Please design the slide block that carries a leaf meter's lamp head up and down. Datum: on the deck, midway between two upright steel rods of 6 mm at y = ±22; x points forward. Positions are with the head shut.
- Springs, 9 mm outside, sit round the rods and press down at z = 52, with 10 to 17 N each.
- The head's arm, 16 wide, lies along x with its underside at z = 47. Two M3 screws at x = ±3.5 clamp it to a steel plate, 16 mm square, whose top is at z = 31.
- A fixed lamp case stands in the way, on the axis z = 14.5: 13 across, with a 24 mm flange from x = 7 on.
- The leaf pushes up with 13 to 20 N at x = 74.
- Travel: 8 up, and 0.7 down before it lands on the deck.
- A 3 mm pin at z = 6.2, reaching in to y = 26, props it when raised by 7.

It runs dry, in dust and hot sun. Thirty a year.

The leaf pushes far ahead of the rods, so the block wants to tip and bind. Height cures that: it guides over the full 51.3 mm from landing face to springs, and 20 N at 74 mm becomes only about 29 N at each end of the bores.

Acetal slides on steel without grease. It also grows in heat, by roughly 0.15 mm more than an aluminium deck over the 44 mm between rods at 40 K. So one bore is 6.1 mm and guides, while the other is 6.3 mm.

An arch 30 mm wide clears the lamp case, and its flat top takes the steel plate. The screws clamp a web 16 mm thick. A channel 16.05 mm wide and 5 deep holds the arm straight. The block is 14 mm long and 58 wide, so about 2 mm of its flat foot, inside the rounded edge, rests on the parking pin. It is milled; the channel is cut square to the bores.

The part in build123d (millimetres):

```python
"""Carriage. Its channel takes the head's arm, which is bolted through to a steel plate under the arch.

Drawn with z = 0 on its own foot, which is 0.7 above the deck when the head is shut.
The constants count heights from the housing's underside, 21 below the deck's top, and ROD_X and ARM_SCREWS from the housing's rear.
"""

import math
from build123d import *

FRAME_TOP = 21
ROD_X = 76
ROD_Y = 22
CARRIAGE_SIZE = (14, 58)
CARRIAGE_TOP = 73
CARRIAGE_ARCH = (30, 52)
OVERTRAVEL = 0.7  # how far below shut the carriage lands on the deck
CARRIAGE_BORES = {-ROD_Y: 6.1, ROD_Y: 6.3}  # one guides, the other leaves the acetal room to grow in the sun
ARM_Z = 68
ARM_HALF = 8
ARM_SCREWS = (ROD_X - 3.5, ROD_X + 3.5)
ARM_PLAY = 0.05
CLEAR = {2: 2.2, 2.5: 2.8, 3: 3.4, 4: 4.5, 5: 5.5}
LEAD_IN = 0.4
UP = (0, 0, 1)
FRONT = (1, 0, 0)
CUT = Mode.SUBTRACT
CARRIAGE_Z = FRAME_TOP + OVERTRAVEL
CARRIAGE_HEIGHT = CARRIAGE_TOP - CARRIAGE_Z


def corner_arcs(corners):
    """Start, middle and end of each corner (u, v[, radius]) of a closed outline."""
    out = []
    for k, c in enumerate(corners):
        here = Vector(*c[:2])
        if len(c) < 3 or not c[2]:
            out.append((here, here, here))
            continue
        a, b = ((Vector(*corners[i % len(corners)][:2]) - here).normalized() for i in (k - 1, k + 1))
        half = math.radians(a.get_angle(b)) / 2
        out.append((here + a * (c[2] / math.tan(half)), here + (a + b).normalized() * (c[2] / math.sin(half) - c[2]), here + b * (c[2] / math.tan(half))))
    return out


def outline(plane, corners):
    """A sketch from corners with radii."""
    if sum(a[0] * b[1] - b[0] * a[1] for a, b in zip(corners, [*corners[1:], corners[0]])) < 0:
        corners = corners[::-1]
    arcs = corner_arcs(corners)
    edges = []
    for (start, middle, end), following in zip(arcs, [*arcs[1:], arcs[0]]):
        if (end - start).length > 1e-6:
            edges.append(Edge.make_three_point_arc(start, middle, end))
        if (following[0] - end).length > 1e-6:
            edges.append(Edge.make_line(end, following[0]))
    return plane * Face(Wire(edges))


def across(corners, x0, x1, mode=Mode.ADD):
    extrude(outline(Plane.YZ.offset(x0), corners), x1 - x0, dir=FRONT, mode=mode)


def boss(at, way, d, length, mode=Mode.ADD):
    with Locations(Plane(at, z_dir=way)):
        Cylinder(d / 2, length, align=(Align.CENTER, Align.CENTER, Align.MIN), mode=mode)


def hole(at, way, d, depth):
    boss(at, way, d, depth, CUT)


def lathe(steps, mode=Mode.ADD, plane=Plane.XY):
    """Revolves (radius, z) steps about the plane's normal."""
    revolve(outline(Plane(plane.origin, x_dir=plane.x_dir, z_dir=-plane.y_dir), steps), Axis(plane.origin, plane.z_dir), mode=mode)


def lead_in(at, way, d):
    """The chamfer at a bore's mouth."""
    lathe([(0, 0), (d / 2 + LEAD_IN, 0), (d / 2, LEAD_IN), (0, LEAD_IN)], CUT, Plane(at, z_dir=way))


ARCH_HEIGHT, CHANNEL_DEPTH, CHANNEL_WIDTH = CARRIAGE_ARCH[1] - CARRIAGE_Z, CARRIAGE_TOP - ARM_Z, 2 * ARM_HALF + ARM_PLAY
CARRIAGE_OUTLINE = [(-CARRIAGE_SIZE[1] / 2, 0, 1), (-CARRIAGE_ARCH[0] / 2, 0, 1), (-CARRIAGE_ARCH[0] / 2, ARCH_HEIGHT, 6), (CARRIAGE_ARCH[0] / 2, ARCH_HEIGHT, 6),
                    (CARRIAGE_ARCH[0] / 2, 0, 1), (CARRIAGE_SIZE[1] / 2, 0, 1), (CARRIAGE_SIZE[1] / 2, CARRIAGE_HEIGHT, 1), (-CARRIAGE_SIZE[1] / 2, CARRIAGE_HEIGHT, 1)]
CARRIAGE_SCREWS = [(x - ROD_X, 0) for x in ARM_SCREWS]

depth, top, half = CARRIAGE_SIZE[0], CARRIAGE_HEIGHT, CHANNEL_WIDTH / 2
flank = [(half, top - CHANNEL_DEPTH), (half, top - LEAD_IN), (half + LEAD_IN, top)]
with BuildPart() as carriage:
    across(CARRIAGE_OUTLINE, -depth / 2, depth / 2)
    across([*flank, *[(-y, z) for y, z in reversed(flank)]], -depth / 2, depth / 2, CUT)
    for y, d in CARRIAGE_BORES.items():
        hole((0, y, 0), UP, d, top)
        lead_in((0, y, 0), UP, d)
    for x, y in CARRIAGE_SCREWS:
        hole((x, y, 0), UP, CLEAR[3], top)

result = carriage.part
```
